Front caster of a robotic mower: this piece joins the swivelling stem to the wheel. Datum: the ground under the swivel axis, x forward, z up, mm.

The stem's 14 mm collar sits on a flat face at z 104.5 and is held by an M6 screw from below, head 10.5 × 3.3. The wheel is 96 in diameter and 35 wide. Its M8 axle bolt lies across at x −22, z 48, and spacers make the stack between the two supports 42 wide.

The wheel carries up to 60 N at the ground, down or sideways. The caster turns endlessly and must stay within a radius of 75 about the swivel. Wet grass and fertiliser reach every face. 40,000 a year.

Two supports 42 apart under a flat top make a channel. At 40,000 a year a progressive die can pierce, cut and fold it from strip. DC01 folds without cracking, and paint protects it, cut edges included.

Sideways load decides the thickness. 60 N at the ground bends the crown's middle with 60 × 103 / 2 = 3,090 N mm from each side. Beside the 6.4 hole the section modulus is 23.6 × 2.5² / 6 = 24.6 mm³, so the stress is 126 MPa, below the 140 from which DC01 may yield.

The inside bend radius equals the thickness. The legs run straight down for 8 mm below the crown's underside before they slant back to the axle, which keeps the bend line square.

The crown's underside is at z 102. The M6 head hangs 3.3 below it and still clears the tyre by about 5 mm. Holes are 6.4 and 8.4 for the M6 and M8.

The model, in CadQuery:

```python
"""Fork."""

import cadquery as cq

TRAIL = 22
CASTER_R = 48
FORK_T, FORK_IN, FORK_W, FORK_Z, FORK_TIP, FORK_R = 2.5, 42, 30, 102, 11, 6
FORK_HOLE = 6.4
AXLE_HOLE = 8.4


def fork_leg():
    """The side outline (x, z) of a fork leg: straight down from the crown, then back to the axle."""
    knee = FORK_Z - 8
    return [(FORK_W / 2, knee), (FORK_TIP - TRAIL - 3, CASTER_R - FORK_TIP), (-TRAIL - FORK_TIP, CASTER_R - FORK_TIP), (-TRAIL - FORK_TIP, CASTER_R + 5), (-FORK_W / 2, knee)]


top = FORK_Z + FORK_T
inside = cq.Workplane("XY").box(100, FORK_IN, 2 * FORK_Z).edges("|X").fillet(FORK_T)
channel = (
    cq.Workplane("XY")
    .box(100, FORK_IN + 2 * FORK_T, top, centered=(True, True, False))
    .edges("|X and >Z")
    .fillet(2 * FORK_T)
    .cut(inside)
)

leg = (
    cq.Workplane("XZ")
    .polyline([(-FORK_W / 2, top + 1), *fork_leg()[::-1], (FORK_W / 2, top + 1)])
    .close()
    .extrude(40, both=True)
    .edges("|Y")
    .filter(lambda e: e.Center().z < FORK_Z)
    .fillet(FORK_R)
)
axle = cq.Workplane("XZ").center(-TRAIL, CASTER_R).circle(AXLE_HOLE / 2).extrude(40, both=True)

fork = (
    channel.intersect(leg)
    .cut(axle)
    .cut(cq.Workplane("XY", origin=(0, 0, FORK_Z)).circle(FORK_HOLE / 2).extrude(FORK_T))
)

result = fork
```
